The moving end of a flat cable, 14 × 2 mm and on edge, must be gripped under a fast carriage so that no tug reaches its plugs; 600 are needed a year, for dry rooms. Measured inward from the cable's outer face and down from the carriage's underside, the cable lies 13 to 27 mm down, a 1.6 mm rubber pad (as squeezed) lies behind it, M3 screws come down through the carriage at 9.4 and 16.2 mm inward, and a circuit board's edge stands 6.6 mm inward at 24 mm down. The guide blocks hang 0.5 mm below the carriage's underside and reach up to 4.6 mm inward, and the resin round the motor socket begins 19.6 mm inward, from 1 to 12 mm down. A jaw plate, 1.9 mm thick and threaded M3 at 8.5 mm down, presses cable and pad with 80 N from outside, has its top edge 3 mm down and must not turn, and there is 11.4 mm of room along the travel between coil and motor plug.

The grip sits well below the carriage and the fixing screws well inboard, so the anchor is an upside-down L: a beam under the carriage and a leg down beside the cable.

The leg is 6 mm thick, which clears the board by 0.6 mm. A rebate 3.6 mm deep takes cable and pad, so the jaw closes on the leg's face and always squeezes the rubber by the same amount. The rebate leaves 2.4 mm of leg. The jaw's 80 N acts about 7.5 mm below the rebate's top, and bends it to 80 × 7.5/(7 × 2.4²/6) = 89 MPa, well within 6061-T6.

A small ledge over the jaw's top edge stops it from turning on its single screw. The beam is 5.5 mm thick, to give M3 enough thread. The leg's top lies 1 mm lower, so only the beam bears on the carriage, and leg and ledge clear the guide blocks by 0.5 mm. The beam ends 0.4 mm short of the motor socket's resin. The anchor is 7 mm long. It is milled from bar in two set-ups, which keeps the steps' corners sharp, then tumbled and anodised.

The part in CadQuery (millimetres):

```python
"""Lead anchor. Hangs under the carriage on two screws from above. The flat cable's moving end lies in the rebate of its leg.

x runs along the travel, y inward and z up from the underside of the axis's base:
the cable's outer face lies on y = -17.6 and the carriage's underside on z = 42.5.
"""

import cadquery as cq

CLEARANCE = {3: 3.4, 4: 4.5}
FLOOR_Z = 7.5  # bed of the magnet track
MAGNET_T = 3
PLATE_T = 3.2
MAGNET_Z = FLOOR_Z + PLATE_T
TRACK_Z = MAGNET_Z + MAGNET_T
AIR_GAP = 0.8
COIL_Z = TRACK_Z + AIR_GAP
CORE_H = 28
KEEL_Z = COIL_Z + CORE_H
FLAT_T, FLAT_W, FLAT_Z, FLAT_Y = 2, 14, 15.5, -16.6
ANCHOR_L = 7
ANCHOR_LEG = 6
ANCHOR_BEAM_T = 5.5
ANCHOR_SCREWS_Y, ANCHOR_EDGE, ANCHOR_RELIEF = (-8.2, -1.4), 3, 1
JAW_T = 1.9
JAW_SCREW_Z = 34
JAW_TOP = 39.5
LEAD_PAD_T = 1.6
LEAD_PAD_ROOM = 0.5
JAW_Y = FLAT_Y - FLAT_T / 2

inner, top = JAW_Y + ANCHOR_LEG, KEEL_Z - ANCHOR_RELIEF
beam_end = ANCHOR_SCREWS_Y[1] + ANCHOR_EDGE
rebate_y = JAW_Y + FLAT_T + LEAD_PAD_T
rebate_top = FLAT_Z + FLAT_W + LEAD_PAD_ROOM

profile = [
    (inner, top),
    (inner, KEEL_Z),
    (beam_end, KEEL_Z),
    (beam_end, KEEL_Z - ANCHOR_BEAM_T),
    (inner, KEEL_Z - ANCHOR_BEAM_T),
    (inner, FLAT_Z),
    (rebate_y, FLAT_Z),
    (rebate_y, rebate_top),
    (JAW_Y, rebate_top),
    (JAW_Y, JAW_TOP),
    (JAW_Y - JAW_T, JAW_TOP),  # keeps the jaw from turning
    (JAW_Y - JAW_T, top),
]

part = cq.Workplane("YZ").polyline(profile).close().extrude(ANCHOR_L / 2, both=True)
part = (
    part.copyWorkplane(cq.Workplane("XY", origin=(0, 0, KEEL_Z)))
    .pushPoints([(0, y) for y in ANCHOR_SCREWS_Y])
    .hole(3, ANCHOR_BEAM_T)
)
part = (
    part.copyWorkplane(cq.Workplane("ZX", origin=(0, inner, JAW_SCREW_Z)))
    .pushPoints([(0, 0)])
    .hole(CLEARANCE[3], ANCHOR_LEG)
)

result = part
```
